The job is to carry the spindle of an optical encoder at the back of a motor and hold its read head. The datum is the face that meets the mounting tube; angles are seen from the motor's side.

Toward the motor: a tube, 60 mm bore, 75.94 mm outside, 26 mm long. Three M3 x 35 screws on a 68 mm circle, at 60°, 180° and 290°, pass through this part and the tube and need 6 mm beyond. A 16 mm coupling ends 7.5 mm ahead of the datum.

In the centre: two 6 x 13 x 5 bearings, bonded in, with a 1 mm SB 13 snap ring between their outer rings and 10 N of preload.

Away from the motor: a 60 mm dust ring, held by four M2.5 screws on a 53 mm circle from 45°, which reach 6.3 mm into this part; and a detector board with two M2 screws on a 50 mm circle at 240° and 300°.

The frame reaches 100 °C. 2,000 a year.

The spindle lines up with the motor's shaft, and spares the coupling, only if the bearings sit square and central to the tube. So the part is turned from 6061-T6 bar, with the pilot and the bearing bore cut in one chucking.

One straight bore of 13.02 mm takes both bearings and leaves a film for the bond. A 13.6 mm groove in its middle holds the snap ring, so no shoulder has to be bored from two sides. The hub, 20 mm across, stands 5.5 mm ahead of the datum, which supports the front bearing fully and stays 2 mm from the coupling.

The pilot is 59.94 mm across and 2 mm high. Behind the datum the middle is 5 mm thick, so the M2.5 threads run through 7 mm of metal. The rim is only 3 mm: with the 26 mm tube, that leaves the M3 x 35 screws their 6 mm. The holes are drilled in a jig.

The part in FreeCAD (millimetres):

```python
"""Encoder housing. One bore takes both bearings, either side of a ring in its middle."""

import math
import FreeCAD as App
import Part
from FreeCAD import Vector

slip = 0.06
lead_in = 0.5
CLEARANCE = {2: 2.2, 2.5: 2.7, 3: 3.4, 4: 4.5, 6: 6.6, 10: 11, 12: 13.5}
THROUGH = 60
encoder_d = 76
mount_bore = 60
encoder_circle = 68
encoder_angles = (60, 180, 290)
encoder_screw_d = 3
deck_t, deck_rim_t, deck_pilot_h, deck_hub_d, small_bearing = 5, 3, 2, 20, (6, 13, 5)
snap_ring, snap_groove_w = (11, 13.6, 1), 1.1  # bore ring SB 13 between the outer rings
dust_d = 60
board_circle = 53
board_screw_d = 2.5
sensor_circle = 50
sensor_angles = (240, 300)
sensor_screw_d = 2


def polar(r, angle):
    return r * math.cos(math.radians(angle)), r * math.sin(math.radians(angle))


def circle_of(d, count, start):
    return [polar(d / 2, start + 360 * k / count) for k in range(count)]


encoder_spots = [polar(encoder_circle / 2, angle) for angle in encoder_angles]
sensor_spots = [polar(sensor_circle / 2, angle) for angle in sensor_angles]
board_spots = circle_of(board_circle, 4, 45)


def turned(points):
    """A body of revolution about Z through (radius, z) points."""
    outline = Part.makePolygon([Vector(r, 0, z) for r, z in [*points, points[0]]])
    return Part.Face(outline).revolve(Vector(0, 0, 0), Vector(0, 0, 1), 360)


deck_hub_h, deck_pilot_r, deck_bore_r = small_bearing[2] + snap_ring[2] / 2, (mount_bore - slip) / 2, small_bearing[1] / 2 + 0.01
deck_front = [(deck_hub_d / 2 - 0.3, deck_hub_h), (deck_hub_d / 2, deck_hub_h - 0.3), (deck_hub_d / 2, deck_pilot_h), (deck_pilot_r - lead_in, deck_pilot_h),
              (deck_pilot_r, deck_pilot_h - lead_in), (deck_pilot_r, 0), (encoder_d / 2 - 0.3, 0), (encoder_d / 2, -0.3)]
deck_back = [(dust_d / 2 + 0.2, -deck_t), (dust_d / 2 + 0.5, 0.3 - deck_t), (dust_d / 2 + 0.5, -deck_rim_t), (encoder_d / 2 - 0.3, -deck_rim_t), (encoder_d / 2, 0.3 - deck_rim_t)]
deck_mouths = [[(deck_bore_r + 0.3, z), (deck_bore_r, z + step)] for z, step in ((deck_hub_h, -0.3), (-deck_t, 0.3))]

housing = turned([*deck_front, *deck_back[::-1], *deck_mouths[1], *deck_mouths[0][::-1]])
housing = housing.cut(Part.makeCylinder(snap_ring[1] / 2, snap_groove_w, Vector(0, 0, -snap_groove_w / 2)))
for spots, d in ((encoder_spots, CLEARANCE[encoder_screw_d]), (board_spots, board_screw_d), (sensor_spots, sensor_screw_d)):
    for x, y in spots:
        housing = housing.cut(Part.makeCylinder(d / 2, THROUGH, Vector(x, y, -THROUGH / 2)))

result = housing
Part.show(result)
```
